This block joins an electric cylinder to its hinge shaft. The origin is on the hinge axis, y runs along it and z up the cylinder.

The shaft has two ground seats of 24.03 mm, at y = -22 to -40 and y = 22 to 41, and must sit in the block without play. Its 27.5 mm collar begins at y = -42 and is the stop. Bearing rings begin at y = ±49.3, but the feet of their housings begin at y = ±43 and reach up to 19.3 mm below the axis. The floor pad is 33.3 mm below the axis, and the cylinder leans 7 to 13.5 degrees about y.

Above, at z = 15, is the flat underside of an aluminium housing. It has M6 threads, 14 deep, at (±20, ±34) and 5 mm dowel holes at (±20, 0).

Load: 1.1 kN down the cylinder, and 333 N along y at 639 mm above the axis. Indoor use; 300 a year.

The side force makes 333 N x 624 mm = 208 N m at the housing's face. If the block tips about its edge at y = 42, the two far screws pull about 1.4 kN each, which M6 holds easily.

I mill the block from C45, 56 x 84 x 35 mm. Steel suits the press fit, because only 3 mm of metal remains between the 24 mm bore and the top face. The bore is drilled and reamed last. Its 84 mm width puts one end against the shaft's collar.

The screws enter from below through 11 mm counterbores, 22 mm deep, so M6 x 25 reaches 12 mm into the housing. Each counterbore keeps 2.5 mm of wall to the bore and to the outside. The block ends 20 mm below the axis. Leaning 13.5 degrees, its lowest corner still clears the pad by 7 mm. It dips between the feet of the bearing housings there, with 1 mm free at each end. Two dowel holes, held to 0.015 mm in position, fix the cylinder square to its hinge.

The model, in build123d:

```python
"""Foot block."""

from math import radians, tan
from build123d import *

CLEAR = {3: 3.4, 4: 4.5, 5: 5.5, 6: 6.6}
COUNTERBORE = {5: (9.5, 5.5), 6: (11, 6.5)}  # diameter, depth
EDGE = 0.5  # lead-in chamfer
DOWEL_D = 5
DOWEL_HOLE = 7
SHAFT_D = 24
FOOT_L, FOOT_W, FOOT_DROP, FOOT_CORNER = 56, 84, 20, 3
FOOT_SCREWS = [(x, y) for x in (-20, 20) for y in (-34, 34)]
FOOT_DOWELS = [(-20, 0), (20, 0)]
FOOT_SEAT = 2  # height of the M6 heads' seats
Z_HOUSING = 15


def turned(profile):
    """A half section of (radius, z) corners, to be revolved about Z."""
    with BuildSketch(Plane.XZ) as section:
        Polygon(*profile, align=None)
    return section.sketch


def on(z, down=False):
    """A face at height z that looks up, or down."""
    return Plane((0, 0, z), x_dir=(1, 0, 0), z_dir=(0, 0, -1 if down else 1))


def holes(places, z, steps, down=False, point=False):
    """Stepped holes of (diameter, depth) into the face at z; point leaves the drill's cone."""
    corners, depth = [(0, 0)], 0
    for d, end in steps:
        corners += [(d / 2, -depth), (d / 2, -end)]
        depth = end
    corners.append((0, -depth - (steps[-1][0] / 2 * tan(radians(20)) if point else 0)))
    with BuildPart(mode=Mode.PRIVATE) as tool:
        revolve(turned(corners), Axis.Z)
    return [on(z, down).location * Pos(x, -y if down else y) * tool.part for x, y in places]


def lead_ins(places, z, d, size=EDGE, down=False):
    """Chamfers or countersinks at the mouths of holes of diameter d."""
    with BuildPart(mode=Mode.PRIVATE) as tool:
        revolve(turned([(0, 0), (d / 2 + size, 0), (d / 2 - 0.2, -size - 0.2), (0, -size - 0.2)]), Axis.Z)
    return [on(z, down).location * Pos(x, -y if down else y) * tool.part for x, y in places]


def dowel_holes(places, z, down=False):
    return holes(places, z, [(DOWEL_D, DOWEL_HOLE), (DOWEL_D - 0.2, DOWEL_HOLE + 1.5)], down, point=True) + lead_ins(places, z, DOWEL_D, down=down)


with BuildPart() as block:
    with BuildSketch(on(-FOOT_DROP)):
        RectangleRounded(FOOT_L, FOOT_W, FOOT_CORNER)
    extrude(amount=FOOT_DROP + Z_HOUSING)
    Cylinder(SHAFT_D / 2, FOOT_W, rotation=(90, 0, 0), mode=Mode.SUBTRACT)
    chamfer(block.edges().filter_by(GeomType.CIRCLE).filter_by(lambda e: abs(e.radius - SHAFT_D / 2) < 0.01), EDGE)
    add(holes(FOOT_SCREWS, -FOOT_DROP, [(COUNTERBORE[6][0], FOOT_DROP + FOOT_SEAT), (CLEAR[6], FOOT_DROP + Z_HOUSING)], down=True), mode=Mode.SUBTRACT)
    add(dowel_holes(FOOT_DOWELS, Z_HOUSING), mode=Mode.SUBTRACT)

result = block.part
```
